A gear for the last stage but one of a robot's tool axis, in a very short housing. Heights run along the pinion shaft, from the inner end of its bearing pair.

- Shaft: 8 mm, with a 2 mm key that stands 0.8 mm proud. The inner ring of the bearings ends at 14; a cap, 12 mm across, clamps from 21.
- Bearing sleeve: 25 mm outside, up to 15.5. Its end lip has a bore of 18 mm. Screw heads beside it reach 6.7.
- Driving gear: module 1, 39 teeth, 20°, from 6 to 13, centre distance 40 mm.
- Room: 45 mm across up to 14, then 34 mm up to 21.6.
- Load: 1.1 N m at peak, reversing, 3,150 rpm, in grease.
- 400 a year.

The driving gear lies beside the bearings, while the shaft's free end lies beyond them. The wheel therefore has to reach back over the sleeve, and becomes a bell.

A centre distance of 40 mm leaves 41 teeth of module 1. They are 6 mm wide, from 7.5 to 13.5, which clears the screw heads by 0.8 mm. The tooth force is only 1.1 / 0.0205 = 54 N.

The bell's bore is 28 mm, so it passes the 25 mm sleeve with 1.5 mm all round. Inside, a 12 mm hub stands 2 mm out of the web and rests on the bearing's inner ring. The groove round it keeps the web 0.5 mm off the sleeve's lip. The web is 5 mm thick and ends at 21, where the cap clamps it. Its 32 mm outside fits the narrower room.

It is turned from 16MnCr5, its keyway broached, the teeth hobbed, then case-hardened and honed.

CAD program (build123d, mm):

```python
"""A6 wheel. z = 0 is its open, toothed end, which lies at height 7.5 on the pinion shaft; z runs towards the cap."""

import math
from typing import NamedTuple
from build123d import *

Z = Vector(0, 0, 1)
KEY = {8: (2, 1), 10: (3, 1.4), 14: (5, 2.3), 19: (6, 2.8), 24: (8, 3.3)}  # DIN 6885: width, depth in the hub
LEAD_IN = 0.5


def polar(r, angle):
    return r * math.cos(math.radians(angle)), r * math.sin(math.radians(angle))


def frame(origin, z, x=None):
    return Location(Plane(origin=origin, x_dir=x, z_dir=z))


class Round(NamedTuple):
    """A turned shape along z: steps of (diameter, length) outside and inside, from z = start; nose is the far end's lead-in (radial, length), grooves are (z, width, diameter)."""
    outside: tuple
    inside: tuple = ()
    start: float = 0
    edge: float = LEAD_IN
    nose: tuple = ()
    grooves: tuple = ()


class Seat(NamedTuple):
    """A stepped bore from its chamfered mouth inward: (diameter, depth from the mouth); lead is the chamfer's width, slope its angle to the axis."""
    mouth: tuple
    out: Vector
    steps: tuple
    lead: float = LEAD_IN
    slope: float = 45


class Gear(NamedTuple):
    module: float
    teeth: int
    start: float
    width: float

    @property
    def tip(self):
        return self.module * (self.teeth + 2)


BACKLASH = 0.02  # in modules, off each gear of a pair; the flanks are honed after hardening
A6_WHEEL = Gear(1, 41, 0, 6)
A6_WHEEL_BLANK = Round(((A6_WHEEL.tip, A6_WHEEL.width), (32, 7.5)), ((28, 6.5), (8, 7)), edge=0.3)  # a bell, which reaches over the pinion's bearings
A6_WHEEL_HUB = (12, 2)  # diameter, and height inside the bell
PINION_BEARING = (8, 22, 7)


def rod(start, way, d, length):
    return Solid.make_cylinder(d / 2, length, Plane(origin=start, z_dir=way))


def block(xs, ys, zs):
    return Solid.make_box(abs(xs[1] - xs[0]), abs(ys[1] - ys[0]), abs(zs[1] - zs[0]), Plane((min(xs), min(ys), min(zs))))


def half_section(points):
    """(radius, z) points as a face to revolve about Z."""
    return Face(Wire.make_polygon([(r, 0, z) for r, z in points]))


def stepped(steps, start, edge, way):
    """The (radius, z) line of turned steps, with every outer corner chamfered; way is 1 outside and -1 in a bore."""
    line, z = [], start
    for k, (d, length) in enumerate(steps):
        r = d / 2
        line += [(r - way * edge, z), (r, z + edge)] if k == 0 or way * (d - steps[k - 1][0]) > 0 else [(r, z)]
        z += length
        line += [(r, z - edge), (r - way * edge, z)] if k == len(steps) - 1 or way * (d - steps[k + 1][0]) > 0 else [(r, z)]
    return line


def turned(shape):
    outside = stepped(shape.outside, shape.start, shape.edge, 1)
    if shape.nose:
        (r, _), (_, end) = outside[-2:]
        outside[-2:] = [(r, end - shape.nose[1]), (r - shape.nose[0], end)]
    for z, width, d in shape.grooves:
        k, r = next((k, r) for k, (r, at) in enumerate(outside) if at > z)
        outside[k:k] = [(r, z), (d / 2, z), (d / 2, z + width), (r, z + width)]
    inside = stepped(shape.inside, shape.start, shape.edge, -1) or [(0, outside[0][1]), (0, outside[-1][1])]
    return half_section(outside + inside[::-1])


def hole_line(h):
    (sink_d, sink_depth), r = h.sink, h.d / 2
    line = [(0, 0), (sink_d / 2, 0), (sink_d / 2, -sink_depth), (r, -sink_depth)] if sink_d else [(0, 0), (r, 0)]
    if h.through:
        return line + [(r, -h.depth), (0, -h.depth)]
    core, floor = (r - h.pitch / 2, h.depth + 2.5 * h.pitch) if h.kind == "tap" else (r - 0.1, h.depth + 1)
    return line + [(r, -h.depth), (core, -h.depth), (core, -floor), (0, -floor - core * math.tan(math.radians(20)))]


def bores(*features):
    """The solids that holes and stepped seats take away."""
    out = []
    for f in features:
        if isinstance(f, Seat):
            line, top = [(0, 0), (f.steps[0][0] / 2 + f.lead, 0)], f.lead / math.tan(math.radians(f.slope))
            for d, depth in f.steps:
                line, top = line + [(d / 2, -top), (d / 2, -depth)], depth
            line, points = line + [(0, -top)], [f.mouth]
        else:
            line, points = hole_line(f), f.points
        out += [Solid.revolve(half_section(line), 360, Axis.Z).moved(frame(p, f.out)) for p in points]
    return out


def toothed(gear, grow=0.0):
    """The involute outline of a 20 degree spur gear, a tooth on +x."""
    pitch, angle = gear.module * gear.teeth / 2, math.radians(20)
    base, root, tip = pitch * math.cos(angle), pitch - 1.25 * gear.module + grow, pitch + gear.module + 0.05 + grow
    involute = lambda r: math.tan(a := math.acos(min(base / r, 1))) - a
    half = lambda r: math.degrees((gear.module * (math.pi / 2 - BACKLASH) + grow) / (2 * pitch) + involute(pitch) - involute(r))
    low, step, edges = max(base, root), 360 / gear.teeth, []
    radii = [low + (tip - low) * f for f in (0, 0.15, 0.4, 0.7, 1)]
    for a in (k * step for k in range(gear.teeth)):
        for s in (-1, 1):
            edges.append(Edge.make_spline([Vector(polar(r, a + s * half(r))) for r in radii]))
            if low > root:
                edges.append(Edge.make_line(polar(root, a + s * half(low)), polar(low, a + s * half(low))))
        edges.append(Edge.make_three_point_arc(polar(tip, a - half(tip)), polar(tip, a), polar(tip, a + half(tip))))
        edges.append(Edge.make_three_point_arc(polar(root, a + half(low)), polar(root, a + step / 2), polar(root, a + step - half(low))))
    return Face(Wire(edges))


def keyway(d, z0, z1):
    width, depth = KEY[d]
    return block((0, d / 2 + depth), (-width / 2, width / 2), (z0, z1))


def spur_gear(blank, gear, key=0, holes=()):
    with BuildPart() as gaps:
        add(rod((0, 0, gear.start), Z, gear.tip + 4, gear.width))
        extrude(Pos(0, 0, gear.start) * toothed(gear), gear.width, Z, mode=Mode.SUBTRACT)
    with BuildPart() as part:
        revolve(turned(blank), Axis.Z)
        add(gaps.part, mode=Mode.SUBTRACT)
        if key:
            add(keyway(key, blank.start, blank.start + sum(length for _, length in blank.inside)), mode=Mode.SUBTRACT)
        if holes:
            add(bores(*holes), mode=Mode.SUBTRACT)
    return part.part


def tube(bore, outside, width, start=0):
    return revolved([(bore / 2, start), (outside / 2, start), (outside / 2, start + width), (bore / 2, start + width)])


def revolved(points, *features):
    with BuildPart() as part:
        revolve(half_section(points), Axis.Z)
        if features:
            add(bores(*features), mode=Mode.SUBTRACT)
    return part.part


(bell, depth), (hub, height) = A6_WHEEL_BLANK.inside[0], A6_WHEEL_HUB
with BuildPart() as part:
    add(spur_gear(A6_WHEEL_BLANK, A6_WHEEL, PINION_BEARING[0]))
    add(tube(hub, bell, height, depth), mode=Mode.SUBTRACT)

result = part.part
```
